A wet hand squeezes these fishing pliers with up to 300 N, centred 70 mm behind the pivot, and each of the two handles needs a soft cover for it, so 120,000 a year. The cover goes on a hardened steel tang 2.9 mm thick that ends 103 mm behind the pivot and, at 70 mm, lies about 12 to 21 mm off the tool's centre line. In mm behind the pivot and off that line, the tang has 3.6 mm through-holes at (25, 9), (39, 10.5), (56, 17.3) and (94, 14.6), and a 3.2 mm lanyard hole at (99.6, 9.7) whose cord must pull on steel; a spring wire swivels in the bare plate at (43.2, 5.7) and must stay free. The pocket allows each handle 12 mm of thickness, and the tool lives in salt water.

TPE gives a soft, wet-proof hold and can be injection moulded straight over the primed tang. It flows through the four holes and joins up, so the cover is keyed as well as bonded.

At 10 mm thick it puts 3.55 mm over each face of the steel. The mould parts in the plate's middle plane, and both faces are crowned from rim to crest, which gives them draft. Both handles take the same cover from one mould, and its front and back are alike, so the tool feels the same from either side.

The outline has a finger guard at the front, a hollow behind it, a palm swell and a flared end, which keep a wet hand from sliding either way. Three rows of eight dimples on each face, only 0.45 mm deep, add hold and still leave the mould. Near the spring's hook the rim draws back and leaves the plate bare.

The lanyard eye is 3.55 mm at its narrowest, wider than the steel hole, so the cord bears on the tang.

The part in CadQuery (millimetres):

```python
"""Grip."""

from math import cos, radians, sin, tan
import cadquery as cq

STRIP, GRIND = 3, 0.1  # strip, and what is ground off its inner face
PLATE = STRIP - GRIND
SHANK_Y, SHANK_END = 4, 45.3
KEY_HOLES, KEY_D = [(25, 9), (39, 10.5), (56, 17.3), (94, 14.6)], 3.6  # punched; the grip keys through them
LANYARD, LANYARD_D = (99.6, 9.7), 3.2
GRIP_CORNERS = [
    ((19.5, 5.7, 1.2), (21.5, 9, 0.6)),  # along the shank
    ((39.5, 5.9, 4), (37, 10, 8)),
    ((48, 10.8, 22), (48.5, 15.5, 20)),  # inner sweep
    ((70, 11.1, 200), (70, 15.2, 180)),
    ((91, 8.9, 42), (91, 13, 35)),
    ((105.7, 1.4, 2), (102.5, 6, 0.8)),  # flared end
    ((103.9, 14.2, 30), (101.5, 12, 14)),
    ((96, 23.9, 2.4), (96.5, 17.5, 2)),
    ((89.6, 19.8, 13), (90, 15.7, 14)),
    ((50.5, 25.2, 46), (53, 18.5, 45)),  # palm swell
    ((37.5, 21.7, 8.5), (42, 16.2, 12)),
    ((31.6, 16.2, 15), (33, 12, 16)),  # finger hollow
    ((20.6, 15.5, 8.5), (21, 12, 4)),
    ((16.2, 18.8, 2), (16.4, 16.5, 0.4)),  # finger guard
    ((13.1, 16.7, 1.5), (15.8, 16, 0.4)),
]
GRIP_T = 10
CROWN = [(0, 0), (0.04, 0.33), (0.17, 0.63), (0.39, 0.85), (0.67, 0.96), (1, 1)]  # from rim to crest: share of the way in, and up
DIMPLES, DIMPLE_DEPTH = 8, 0.45
DIMPLE_ROWS = [(2.4, [(54.6, 19.1), (76, 18.6), (97.5, 16.2)]),  # diameter, arc of centres
               (2, [(52, 16.1), (73, 16.1), (93.5, 13.9)]),
               (1.7, [(49.8, 13.9), (70, 14), (90.5, 11.9)])]
EYE_D, EYE_DRAFT, EYE_MOUTH_R = LANYARD_D + 0.2, 3, 1.2
EYE_MOUTH_ARC = 75

HEEL = [(0.6, 11.2, 0), (33, 14.7, 12)]
TANG_OUTER = [(43, 20.5, 15), (58, 22.6, 60), (88, 18.6, 30), (96.5, 20, 2.5)]
TANG_INNER = [(104, 8.5, 2.5), (100, 5.5, 2.5), (91, 10.8, 20), (70, 12.5, 100), (SHANK_END, 12.5, 2.5)]
SHANK = [(SHANK_END, SHANK_Y, 0), (0.6, SHANK_Y, 0)]  # runs clear below the grip


def outline(corners, z=0):
    """A closed outline through corners (x, y, radius), each rounded to its radius."""
    path = cq.Workplane("XY", origin=(0, 0, z))
    for i, (x, y, radius) in enumerate(corners):
        corner = cq.Vector(x, y)
        back = (cq.Vector(*corners[i - 1][:2]) - corner).normalized()
        ahead = (cq.Vector(*corners[(i + 1) % len(corners)][:2]) - corner).normalized()
        half_angle = back.getAngle(ahead) / 2
        reach = radius / tan(half_angle)
        start, end = corner + back * reach, corner + ahead * reach
        path = path.lineTo(start.x, start.y) if i else path.moveTo(start.x, start.y)
        if radius:
            middle = corner + (back + ahead).normalized() * (radius / sin(half_angle) - radius)
            path = path.threePointArc((middle.x, middle.y), (end.x, end.y))
    return path.close()


def make_tang():
    """The part of the plate that lies in the grip."""
    return (
        outline(HEEL + TANG_OUTER + TANG_INNER + SHANK)
        .pushPoints(KEY_HOLES)
        .circle(KEY_D / 2)
        .extrude(PLATE)
    )


def grip_body():
    """The grip before the tang takes its room."""
    sections = []
    for inward, up in CROWN:
        corners = [tuple(a + (b - a) * inward for a, b in zip(rim, crest)) for rim, crest in GRIP_CORNERS]
        sections.append(outline(corners, up * GRIP_T / 2).val())
    skin = cq.Solid.makeLoft(sections)
    body = cq.Workplane(obj=skin)

    for d, arc in DIMPLE_ROWS:
        ball = (d * d / 4 + DIMPLE_DEPTH ** 2) / (2 * DIMPLE_DEPTH)
        row = cq.Edge.makeThreePointArc(*[cq.Vector(*p) for p in arc])
        for k in range(DIMPLES):
            spot = row.positionAt(k / (DIMPLES - 1))
            upright = cq.Edge.makeLine(spot, spot + cq.Vector(0, 0, GRIP_T))
            point = cq.Vector(spot.x, spot.y, max(v.Z for v in upright.intersect(skin).Vertices()))
            face = skin.facesIntersectedByLine(spot, cq.Vector(0, 0, 1))[-1]
            centre = point + face.normalAt(point) * (ball - DIMPLE_DEPTH)
            body = body.cut(
                cq.Workplane("XY").sphere(ball).rotate((0, 0, 0), (0, 1, 0), -90).translate(centre)
            )

    # lanyard eye, drafted, with a round mouth
    chord = 2 * EYE_MOUTH_R * sin(radians(EYE_MOUTH_ARC / 2))
    chord_angle = radians(90 - EYE_DRAFT - EYE_MOUTH_ARC / 2)
    eye = (
        cq.Workplane("XZ", origin=(*LANYARD, 0))
        .moveTo(EYE_D / 2, 0)
        .polarLine(GRIP_T / 2 - EYE_MOUTH_R + 0.2, 90 - EYE_DRAFT)
        .tangentArcPoint((chord * cos(chord_angle), chord * sin(chord_angle)))
        .lineTo(0, GRIP_T)
        .lineTo(0, 0)
        .close()
        .revolve(360, (0, 0, 0), (0, 1, 0))
    )
    body = body.cut(eye).mirror("XY", union=True)  # the back is dimpled like the front
    return body.translate((0, 0, PLATE / 2))


result = grip_body().cut(make_tang())  # both tangs are alike
```
